- Output shaft and last gear of a mini servo: 0.65 N m at stall, with a 93 N side pull at z = 20.3. Datum: lower end, z up along the axis.
- Bearings: 4 x 7 x 2 at z = 0 to 2; 6 x 10 x 2.5 at z = 12.4 to 14.9. An O-ring runs on 6 mm diameter just above.
- Driven 30:13 by a steel pinion, module 0.4, shift +0.45, 8.6 mm away, free for meshing from z = 4.9 to 9.
- On the pinion's axis a wheel of 10.83 mm diameter turns at z = 9.25 to 11.95. It is lowered past this shaft at assembly.
- Top end at z = 20.4: 25-tooth hobby spline, 5.9 mm across and 3.4 long, with an M3 thread.
- Bottom end: a plastic sensor coupling, 3.25 mm round with flats 2.6 apart, 2.2 long, pressed into a socket 0.05 mm smaller.
- Fixed rails at z = 2 to 4.5, outside a radius of 3.6 mm, with flat faces 1 mm to the pinion's side of the axis, must stop it at ±90°. On the other side of these faces the rails leave a race of 5.45 mm radius.
- Mass matters. 20,000 a year.

Shaft and wheel are one piece of 7075-T6, so no joint between them carries the full torque. It is turned from bar with both bearing seats in one chucking, which keeps them in line. Hobbing, broaching and milling follow.

The wheel has 30 teeth, shifted -0.45 to suit the pinion, on a 3.9 mm face. The tooth force is 0.65 / 0.006 = 108 N, and the root sees about 108 / (3.9 x 0.4 x 0.28) = 247 MPa. Hard anodising protects the teeth; seats and spline are masked.

The neighbouring wheel comes within 8.6 - 5.42 = 3.18 mm of the axis. The 6.8 mm shoulder under the upper bearing is therefore cut back to 3.03 mm on that side and kept on the other.

A lug, 2 mm wide with a radius of 5.15, grows from the shank below the wheel and meets the rails with its flat sides. At the 5.2 mm relief under the spline, the side pull bends the shaft with only about 30 MPa.

The model, in CadQuery:

```python
"""Output gear. Heights are measured from the base of the servo's case: the lower end, z = 0 in the brief, is at z = 14 here. The pinion lies on +x."""

from math import acos, asin, cos, pi, radians, sin, tan
import cadquery as cq

LEAD_IN = 0.3
PRESSURE_ANGLE = 20
SHIFT = 0.45
WHEEL_BACKLASH = 0.035
OUTPUT_WHEEL = (0.4, 30, -SHIFT, WHEEL_BACKLASH)  # module, teeth, shift, backlash
SPLINE_TEETH, SPLINE_D, SPLINE_ROOT_D, SPLINE_LAND, SPLINE_FLANK = 25, 5.9, 5.3, 0.16, 35  # the 25T hobby servo spline, a V serration
OUTPUT_WHEEL_Z = (18.9, 22.8)
GEAR_CHAMFER = 0.1
UPPER_BEARING_BORE, UPPER_BEARING_Z = 6, 26.4
LOWER_BEARING_BORE, LOWER_BEARING_WIDTH, LOWER_BEARING_Z = 4, 2, 14
UPPER_SHOULDER_D, LOWER_SHOULDER_D, STUB_LEAD_IN = 6.8, 4.7, 0.2
SHANK_W = 6.06  # the width left of the upper shoulder, so that the wheel on the pinion's axis drops past it
END_PLAY = 0.2
STOP_W, STOP_R, STOP_Z, STOP_FILLET = 2, 5.15, 16.35, 2  # the stop lug under the output wheel
SPLINE_L, SPLINE_RELIEF_D, SPLINE_RELIEF_L = 3.4, 5.2, 0.7
HORN_THREAD, HORN_THREAD_DEPTH, HORN_THREAD_CHAMFER = 3, 5, 0.15
COUPLING_D = 3.2
COUPLING_FLATS = 2.55
COUPLING_H = 2.2
DRIVE_PILOT_D, DRIVE_PILOT_DEPTH = 2.5, 3
DISC_TOP = 35.5
HUB_WEB = 1.1
SHAFT_TOP = DISC_TOP - HUB_WEB  # the disc horn that fits the spline lies with its web on the end of the shaft


def level(z):
    return cq.Workplane("XY", origin=(0, 0, z))


def polar(radius, angle):
    return radius * cos(angle), radius * sin(angle)


def tip_d(gear):
    module, teeth, shift, _ = gear
    return module * (teeth + 2 + 2 * shift)


def root_d(gear):
    module, teeth, shift, _ = gear
    return module * (teeth - 2.5 + 2 * shift)


def tooth_gaps(gear, z, height):
    """What a cutter takes from a round blank to leave involute teeth, the first on +x."""
    module, teeth, shift, backlash = gear
    pressure = radians(PRESSURE_ANGLE)
    base = module * teeth / 2 * cos(pressure)
    tip, root = tip_d(gear) / 2 + 0.01, root_d(gear) / 2
    foot = max(base, root)
    middle = (foot + tip) / 2

    def half_tooth(radius):
        roll = acos(min(base / radius, 1))
        thickness = pi / 2 + 2 * shift * tan(pressure) - backlash / module
        return thickness / teeth + tan(pressure) - pressure - tan(roll) + roll

    pitch = 2 * pi / teeth
    gaps = level(z).circle(tip_d(gear) / 2 + 1).moveTo(*polar(root, -half_tooth(foot)))
    for at in (k * pitch for k in range(teeth)):
        if foot > root:
            gaps = gaps.lineTo(*polar(foot, at - half_tooth(foot)))
        gaps = (
            gaps.threePointArc(polar(middle, at - half_tooth(middle)), polar(tip, at - half_tooth(tip)))
            .threePointArc(polar(tip, at), polar(tip, at + half_tooth(tip)))
            .threePointArc(polar(middle, at + half_tooth(middle)), polar(foot, at + half_tooth(foot)))
        )
        if foot > root:
            gaps = gaps.lineTo(*polar(root, at + half_tooth(foot)))
        gaps = gaps.threePointArc(polar(root, at + pitch / 2), polar(root, at + pitch - half_tooth(foot)))
    return gaps.close().extrude(height)


def serration(outside, inside):
    """The corners of the 25T spline between two diameters, the first tooth on +x."""
    flank, pitch = radians(SPLINE_FLANK), 2 * pi / SPLINE_TEETH
    from_axis = SPLINE_LAND / 2 * cos(flank) + SPLINE_D / 2 * sin(flank)
    return [polar(d / 2, k * pitch + side * (asin(2 * from_axis / d) - flank))
            for k in range(SPLINE_TEETH) for side, d in ((-1, inside), (-1, outside), (1, outside), (1, inside))]


def output_profile():
    """The round faces of the output gear, at its height in the case, as (diameter, height) corners."""
    c, wheel, (low, high) = GEAR_CHAMFER, tip_d(OUTPUT_WHEEL), OUTPUT_WHEEL_Z
    stub, journal, spline_foot = LOWER_BEARING_BORE, UPPER_BEARING_BORE, SHAFT_TOP - SPLINE_L
    lower_seat, upper_seat, relief = LOWER_BEARING_Z + LOWER_BEARING_WIDTH, UPPER_BEARING_Z - END_PLAY, spline_foot - SPLINE_RELIEF_L
    return [(0, LOWER_BEARING_Z), (stub - 2 * STUB_LEAD_IN, LOWER_BEARING_Z), (stub, LOWER_BEARING_Z + STUB_LEAD_IN), (stub, lower_seat), (LOWER_SHOULDER_D, lower_seat),
            (LOWER_SHOULDER_D, low), (wheel - 2 * c, low), (wheel, low + c), (wheel, high - c), (wheel - 2 * c, high),
            (UPPER_SHOULDER_D, high), (UPPER_SHOULDER_D, upper_seat), (journal, upper_seat), (journal, relief - LEAD_IN), (journal - 2 * LEAD_IN, relief),
            (SPLINE_RELIEF_D, relief), (SPLINE_RELIEF_D, spline_foot), (SPLINE_D, spline_foot), (SPLINE_D, SHAFT_TOP - LEAD_IN), (SPLINE_D - 2 * LEAD_IN, SHAFT_TOP), (0, SHAFT_TOP)]


def stop_lug(height):
    """The lug under the output wheel, on -x, with the shank that it grows from."""
    reach = STOP_R + 1
    return (
        level(STOP_Z).circle(LOWER_SHOULDER_D / 2).extrude(height)
        .union(level(STOP_Z).center(-reach / 2, 0).rect(reach, STOP_W).extrude(height))
        .edges("|Z").filter(lambda e: -LOWER_SHOULDER_D / 2 < e.Center().x < 0).fillet(STOP_FILLET)
        .intersect(level(STOP_Z).circle(STOP_R).extrude(height))
    )


low, high = OUTPUT_WHEEL_Z
gear = (
    cq.Workplane("XZ")
    .polyline([(d / 2, z) for d, z in output_profile()]).close()
    .revolve(360, (0, 0, 0), (0, 1, 0))
)
gear = gear.cut(tooth_gaps(OUTPUT_WHEEL, low, high - low))
gear = gear.cut(
    level(SHAFT_TOP).circle(SPLINE_D / 2 + 1)
    .polyline(serration(SPLINE_D + 0.02, SPLINE_ROOT_D)).close()
    .extrude(-SPLINE_L)
)

# The stop lug, and the upper shoulder, which is left only where the wheel on the pinion's axis never meets it
gear = gear.union(stop_lug(low - STOP_Z))
shoulder_h = UPPER_BEARING_Z - END_PLAY - high
shank = level(high).center(-UPPER_SHOULDER_D / 2, 0).slot2D(UPPER_SHOULDER_D + SHANK_W, SHANK_W).extrude(shoulder_h)
gear = gear.cut(level(high).circle(UPPER_SHOULDER_D / 2 + 1).extrude(shoulder_h).cut(shank))

gear = (
    gear.faces(">Z").workplane(origin=(0, 0, SHAFT_TOP))
    .cskHole(HORN_THREAD, HORN_THREAD + 2 * HORN_THREAD_CHAMFER, 90, depth=HORN_THREAD_DEPTH)
)
coupling = (
    level(LOWER_BEARING_Z).circle(COUPLING_D / 2).extrude(COUPLING_H)
    .intersect(level(LOWER_BEARING_Z).rect(2 * COUPLING_D, COUPLING_FLATS).extrude(COUPLING_H))
)
gear = gear.cut(coupling)
gear = gear.cut(level(LOWER_BEARING_Z).circle(DRIVE_PILOT_D / 2).extrude(DRIVE_PILOT_DEPTH))

result = gear
```
